Inside a robot's elbow, a belt pulley has to drive a hollow reducer some way in front of it, with cables passing through both. You design the link between them. Measure backwards from the reducer's input face.

- Reducer: input flange 62 mm across, four M4 threads on a 52 mm circle.
- Bearing: bore 40 mm, from 117.5 to 124.5 mm. Its inner ring turns with your part.
- Pulley: front face at 124.75 mm, with a 40 mm recess 3 mm deep and four M3 screws on a 34 mm circle.
- Cable sleeve: 25.4 mm across, runs right through and turns independently.
- Cable shelf: 35 mm from the axis, from 59 mm on.
- Belt motor: beside the tube from 10 mm on. With its cable tie it comes within 24.7 mm of the axis when it is slid in to fit the belt. Its plugs reach forward past the reducer's input face, and then come within 39 mm of the axis.

Peak torque is 2.9 N m at 2,100 rpm, and the belt pulls sideways with about 250 N. It is dry inside, with some belt dust. Quantity 1,000 a year.

All the seats lie about one axis and must run true at 2,100 rpm, so the part is turned from bar. A torque of 2.9 N m is little for a tube of this size. Aluminium 6061 is strong enough and adds less inertia than steel.

The bore is 28 mm and clears the cable sleeve by 1.3 mm all round. The body is 43 mm across, so its radius of 21.5 mm clears the motor by 3.2 mm at the least and the shelf by 13.5 mm. At the front a 68 mm flange, 6 mm thick, takes the four M4 screws and clears the motor's plugs by 5 mm. Its 3 mm lip reaches over the reducer's input flange and centres the tube there.

At the rear the diameter steps down to 40 mm. The step is the bearing's shoulder, and the seat is 0.015 mm over size, because the turning ring would creep if it were loose. The last 3 mm are slightly under size and centre the pulley. Four M3 threads in the end face, 9 mm deep, hold it.

CAD program (build123d, mm):

```python
"""J4 drive tube. The reducer's input face is z = 0, and the tube runs back from it to negative z.

The X values below count forward from the elbow's pivot, J3; J4 is the tube's own axis.
"""

import math
from dataclasses import dataclass
from build123d import *

ELBOW_OFFSET = 150  # J3 to the J4 line
PLAY = 0.04  # a pilot is so much under its seat
TIGHT = 0.015
SLAB = 9.53
PITCH = {3: 0.5, 4: 0.7, 5: 0.8, 6: 1, 8: 1.25, 10: 1.5, 12: 1.75, 14: 2}
CLEAR = {3: 3.4, 4: 4.5, 5: 5.5, 6: 6.6, 8: 9, 10: 11, 12: 13.5, 14: 15.5}


def sin(degrees):
    return math.sin(math.radians(degrees))


def cos(degrees):
    return math.cos(math.radians(degrees))


def top(z, x=0, y=0):
    return Plane((x, y, z), (1, 0, 0), (0, 0, 1))


def under(z, x=0, y=0):
    return Plane((x, y, z), (1, 0, 0), (0, 0, -1))


def back(x, y=0, z=0):
    return Plane((x, y, z), (0, -1, 0), (-1, 0, 0))


def ring(circle, count, start=0):
    """Spots evenly spaced on a bolt circle of that diameter."""
    return tuple((circle / 2 * cos(start + 360 * k / count), circle / 2 * sin(start + 360 * k / count)) for k in range(count))


@dataclass(frozen=True)
class Holes:
    """Holes sunk into a face. kind: "flat" (counterbore), "drilled" (through), "tapped" or "reamed" (blind), "tapped through" or "reamed through"."""
    face: Plane
    spots: tuple
    d: float
    depth: float
    kind: str = "drilled"
    fine: float = 0  # pitch of a fine thread

    @property
    def pitch(self):
        return self.fine or PITCH[self.d]

    @property
    def core(self):
        """Tap drill."""
        return round(self.d - self.pitch + 0.001, 1)

    @property
    def drill_depth(self):
        return self.depth + 2 * self.pitch

    def places(self, lift=0):
        return [self.face.location * Pos(u, v, lift) for u, v in self.spots]

    def threads(self):
        return [{"male": False, "d": self.d, "pitch": self.pitch, "from": list(p.position), "to": list(q.position)}
                for p, q in zip(self.places(), self.places(-self.depth))]


def tapped(face, spots, size, depth):
    return Holes(face, spots, size, depth, "tapped")


def clear(face, spots, size, depth):
    return Holes(face, spots, CLEAR[size], depth)


def turn(profile, face=Plane.XY, mode=Mode.ADD):
    """Revolves a profile of (radius, height) about the normal of a face."""
    with BuildSketch(Plane(face.origin, face.x_dir, -face.y_dir)) as half:
        Polygon(*profile, align=None)
    revolve(half.sketch, Axis(face.origin, face.z_dir), mode=mode)


def drill(*patterns):
    tools = []
    for holes in patterns:
        profile = [(0, 0), (holes.d / 2, 0), (holes.d / 2, -holes.depth), (0, -holes.depth)]
        if holes.kind == "tapped":  # the tap drill runs on below the thread and ends in its point
            profile[3:] = [(holes.core / 2, -holes.depth), (holes.core / 2, -holes.drill_depth), (0, -holes.drill_depth - 0.18 * holes.core)]
        with BuildPart(mode=Mode.PRIVATE) as tool:
            turn(profile)
        tools += [place * tool.part.solid() for place in holes.places()]
    add(tools, mode=Mode.SUBTRACT)


def spool(outside, inside):
    """The profile of a turned piece from two lists of (diameter, z), both in rising z."""
    return [(d / 2, z) for d, z in (*outside, *reversed(inside))]


J4_IN_D = 62
J4_IN_Z = -34
J4_IN_TAPS = Holes(under(J4_IN_Z), ring(52, 4, 45), 4, 6, "tapped through")
PULLEY_FACE = 10.3
SMALL_BEARING = (40, 52, 7)
J4_SEAT_X = 95
BRIDGE_FACE = back(-54, 0, ELBOW_OFFSET)  # J4 bearing plate
DRIVE_TUBE_D, DRIVE_TUBE_SEAT, DRIVE_TUBE_BORE, DRIVE_TUBE_FLANGE = 43, SMALL_BEARING[0], 28, 6
J4_BELT_X = -70.5
J4_PULLEY_HUB = 1.6
J4_PULLEY_PILOT = 3
J4_PULLEY_X = J4_BELT_X + PULLEY_FACE / 2 + J4_PULLEY_HUB
DRIVE_TUBE_L = J4_SEAT_X + J4_IN_Z - J4_PULLEY_X + J4_PULLEY_PILOT
DRIVE_TUBE_SHOULDER = BRIDGE_FACE.origin.X - SLAB + SMALL_BEARING[2] - J4_SEAT_X - J4_IN_Z
DRIVE_TUBE_TAPS = tapped(under(-DRIVE_TUBE_L), ring(34, 4, 45), 3, 9)


def lathe(shape):
    turn(spool(*shape))


DRIVE_TUBE_SHAPE = ([(DRIVE_TUBE_SEAT - 1, -DRIVE_TUBE_L), (DRIVE_TUBE_SEAT - PLAY, 0.5 - DRIVE_TUBE_L),
                     (DRIVE_TUBE_SEAT - PLAY, J4_PULLEY_PILOT - DRIVE_TUBE_L), (DRIVE_TUBE_SEAT + TIGHT, J4_PULLEY_PILOT + 0.5 - DRIVE_TUBE_L),
                     (DRIVE_TUBE_SEAT + TIGHT, DRIVE_TUBE_SHOULDER), (DRIVE_TUBE_D, DRIVE_TUBE_SHOULDER),
                     (DRIVE_TUBE_D, -DRIVE_TUBE_FLANGE), (J4_IN_D + 6, -DRIVE_TUBE_FLANGE), (J4_IN_D + 6, 3)],
                    [(DRIVE_TUBE_BORE, -DRIVE_TUBE_L), (DRIVE_TUBE_BORE, 0), (J4_IN_D + PLAY, 0), (J4_IN_D + PLAY, 2.5), (J4_IN_D + 1, 3)])
DRIVE_TUBE_BOLTS = clear(top(0), J4_IN_TAPS.spots, 4, DRIVE_TUBE_FLANGE)

with BuildPart() as tube:
    lathe(DRIVE_TUBE_SHAPE)
    drill(DRIVE_TUBE_BOLTS, DRIVE_TUBE_TAPS)

result = tube.part
```
